This link carries half the pull from a lifting clamp's fork to its gripping cam: 10.6 kN at proof load. Take the lower pin, 11.8 mm across, as datum, with x right and y up in the closed clamp; the upper pin, 13.8 mm, lies at (-36.2, 103.0), inside a fork recess of 17.6 mm radius. A fixed collar of 20 mm diameter moves round the lower pin at 22.5 mm radius, from 220° to 143°, and at 143° it has to stop the link. A tension spring 21 mm across runs close by, its axis from (26.3, -6.0) to (12.9, 70.9), and must not be touched. Between fork and side plate there is 7 mm. The shop needs 3,000 a year for oiled outdoor use.

A straight bar between the pins would run into the collar, and a wide one into the spring, so the outline threads between them. On the collar's side a hollow of 11 mm radius comes within about 2 mm of the line between the pins and forms the stop. On the other side the edge swells out to make up the width, and still clears the spring by 2 mm.

That puts the narrowest section, about 18 × 6 mm, some 6.6 mm off the line of pull. At proof load it sees 10,600/107 + 10,600 × 6.6/317 = 320 MPa. Hardened and tempered 42CrMo4 carries this with a wide margin.

The link is laser-cut from 6 mm plate, its bores reamed to 12 and 14 mm, and blackened. The ends have radii of 11.5 mm, which passes the collar by 1 mm, and 17 mm, which fits the recess.

The part in CadQuery (millimetres):

```python
"""Rear link."""

from math import acos, asin, atan2, cos, degrees, radians, sin
import cadquery as cq


def polar(radius, angle):
    return cq.Vector(radius * cos(radians(angle)), radius * sin(radians(angle)))


def bearing(v):
    return degrees(atan2(v.y, v.x))


SHACKLE, SHACKLE_D = cq.Vector(0, 146), 14
PIVOT = cq.Vector(19, 28.5)
TAIL, TAIL_ANGLE, TAIL_R, LINK_PIN_D = 22.5, 40, 11.5, 12
CAM_STOP = 77  # degrees: at the end of a 28 mm stroke
SPACER_D = 20
HEAD_R = 17
LINK_T = 6
LINK_PIN = PIVOT + polar(TAIL, TAIL_ANGLE)
LINK_L = (SHACKLE - LINK_PIN).Length


def linkage(turn):
    """With the cam turned open so far: the link pin's place and the links' slant."""
    pin = PIVOT + polar(TAIL, TAIL_ANGLE - turn)
    return pin, degrees(asin(pin.x / LINK_L))


def on_link(place, turn):
    """The point of the closed link that lies at this place of the body once the cam is turned open so far."""
    pin, slant = linkage(turn)
    arm = place - pin
    return LINK_PIN + polar(arm.Length, bearing(arm) + SLANT - slant)


SLANT = linkage(0)[1]


def outline(arcs):
    lines = []
    for (a, ra), (b, rb) in zip(arcs, arcs[1:] + arcs[:1]):
        out = bearing(b - a) - degrees(acos((ra - rb) / (b - a).Length))
        lines.append((a + polar(ra, out), b + polar(rb, out)))
    first = lines[0][0]
    sketch = cq.Workplane("XY", origin=(-LINK_PIN).toTuple()).moveTo(first.x, first.y)
    for (_, end), (start, _) in zip(lines, lines[1:] + lines[:1]):
        sketch = sketch.lineTo(end.x, end.y).tangentArcPoint((start.x, start.y), relative=False)
    return sketch.close()


def link_outline():
    along, left = polar(1, 90 + SLANT), polar(1, 180 + SLANT)
    neck = [(SHACKLE - along * 21 + left * side, -12) for side in (-22, 22)]
    stop = (on_link(PIVOT, CAM_STOP) + left, -SPACER_D / 2 - 1)  # meets the cam spacer, fully open
    back = (LINK_PIN + along * 22 - left * 5, 11)
    return [(LINK_PIN, TAIL_R), back, neck[0], (SHACKLE, HEAD_R), neck[1], stop]


bar = (
    outline(link_outline())
    .pushPoints([LINK_PIN])
    .circle(LINK_PIN_D / 2)
    .pushPoints([SHACKLE])
    .circle(SHACKLE_D / 2)
    .extrude(LINK_T)
)

result = bar
```
